This wall joins a sheet-metal tub to the hub floor of a drone. It is 260 mm long outside, and meets 230 mm side walls at right angles. Heights count from the tub's top edge, depths inward from the common outer face. The floor's underside is at 83.2 mm, with M4 clearance holes at mid-length and 95 mm to either side, 7.5 mm deep. The tub's 1.5 mm sheet is flush with the outer face, and has M3 clearance holes 8.8 mm down, at 0, 43 and 86 mm from the middle. Two battery docks stand 8.5 mm in, up to 63 mm high. A foam splash guard lies from 11.7 to 14.7 mm high; its edge is cut 4.6 mm in, and must be squeezed by 1.6 mm against the wall's inner side. The wall carries 340 N downward, in rain. 100 are needed a year, and the other three sides could share its section: 0.98 m in all per drone.

Nearly every feature runs the full length, and four walls of one section use 98 m a year, so an extruded 6063 profile pays.

The wall itself is 2.2 mm. Metal is added where screws bite: a top flange 12 mm wide and 6.5 mm thick for three M4, and a lower lip 4.5 mm thick for five M3. The lip hangs 15 mm down and stands 1.7 mm behind the outer face, so the tub's sheet slips over it and lies flush. Its inner side is 6.2 mm in, clear of the docks, and runs on to 15 mm above the ledge's underside, so that the splash guard presses on it.

A ledge sticks out 6 mm above the tub's edge, and lets rain drip off clear of the seam. The ends are mitred, so ledge, lip and flange run on round the corners without notches. They are 0.14 mm short at each end for sealant. Seventeen upright grooves, 0.8 mm deep, are milled into the face.

CAD program (CadQuery, mm):

```python
"""Long box wall. Its outer face is y = 0; z = 0 is the ledge's underside, 0.2 mm above the tub's top edge."""

import cadquery as cq

ARM_Z = 760  # the drone's arm axes above the ground
PLATE_T = 3.04
BAY_H = 74  # between floor plate and deck
FLOOR_Z = ARM_Z - BAY_H / 2
BELLY_Z = FLOOR_Z - PLATE_T
BOX_L = 260
BOX_W = 230
LEDGE_Z = 637
WALL_T, WALL_FLANGE, WALL_FLANGE_T, WALL_SCREW = 2.2, 12, 6.5, 7.5
LEDGE, LEDGE_T, LIP_IN, LIP_T, LIP_H = 6, 3, 1.7, 4.5, 15
SILL_H = 15
RIB_PITCH, RIB_GAP, RIB_H = 14, 7.938, 0.8
TUB_SCREW_Z = 628
WALL_TOP_SCREWS = {BOX_L: (-95, 0, 95), BOX_W: (-90, 0, 90)}
WALL_LIP_SCREWS = {BOX_L: (-86, -43, 0, 43, 86), BOX_W: (-70, 0, 70)}

WALL_H = BELLY_Z - LEDGE_Z
WALL_SECTION = [(0, WALL_H), (0, LEDGE_T), (-LEDGE, LEDGE_T), (-LEDGE, 0), (LIP_IN, 0), (LIP_IN, -LIP_H), (LIP_IN + LIP_T, -LIP_H), (LIP_IN + LIP_T, SILL_H),
                (WALL_T, SILL_H + LEDGE_T), (WALL_T, WALL_H - WALL_FLANGE_T), (WALL_FLANGE, WALL_H - WALL_FLANGE_T), (WALL_FLANGE, WALL_H)]
MITRE_PLAY, GROOVE_FOOT = 0.14, LEDGE_T + RIB_GAP


def grooves(length):
    count = int(length / RIB_PITCH) - 1
    return [(k - (count - 1) / 2) * RIB_PITCH for k in range(count)]


length = BOX_L
ribbed = True

half = length / 2 - MITRE_PLAY
mitre = (
    cq.Workplane("XY")
    .workplane(offset=-LIP_H)
    .polyline([(half + 20, -20), (half - 20, 20), (20 - half, 20), (-half - 20, -20)])
    .close()
    .extrude(WALL_H + LIP_H)
)
wall = cq.Workplane("YZ").polyline(WALL_SECTION).close().extrude(length, both=True).intersect(mitre)

if ribbed:
    wall = (
        wall.copyWorkplane(cq.Workplane("XZ"))
        .pushPoints([(x, GROOVE_FOOT + WALL_H / 2) for x in grooves(length)])
        .slot2D(WALL_H + RIB_GAP, RIB_GAP, 90)
        .cutBlind(-RIB_H)
        .copyWorkplane(cq.Workplane("XY", origin=(0, 0, WALL_H)))
        .pushPoints([(x, WALL_SCREW) for x in WALL_TOP_SCREWS[length]])
        .circle(4 / 2)
        .cutBlind(-WALL_FLANGE_T)
    )

wall = (
    wall.copyWorkplane(cq.Workplane("XZ", origin=(0, LIP_IN, 0)))
    .pushPoints([(x, TUB_SCREW_Z - LEDGE_Z) for x in WALL_LIP_SCREWS[length]])
    .circle(3 / 2)
    .cutBlind(-LIP_T)
)

result = wall
```
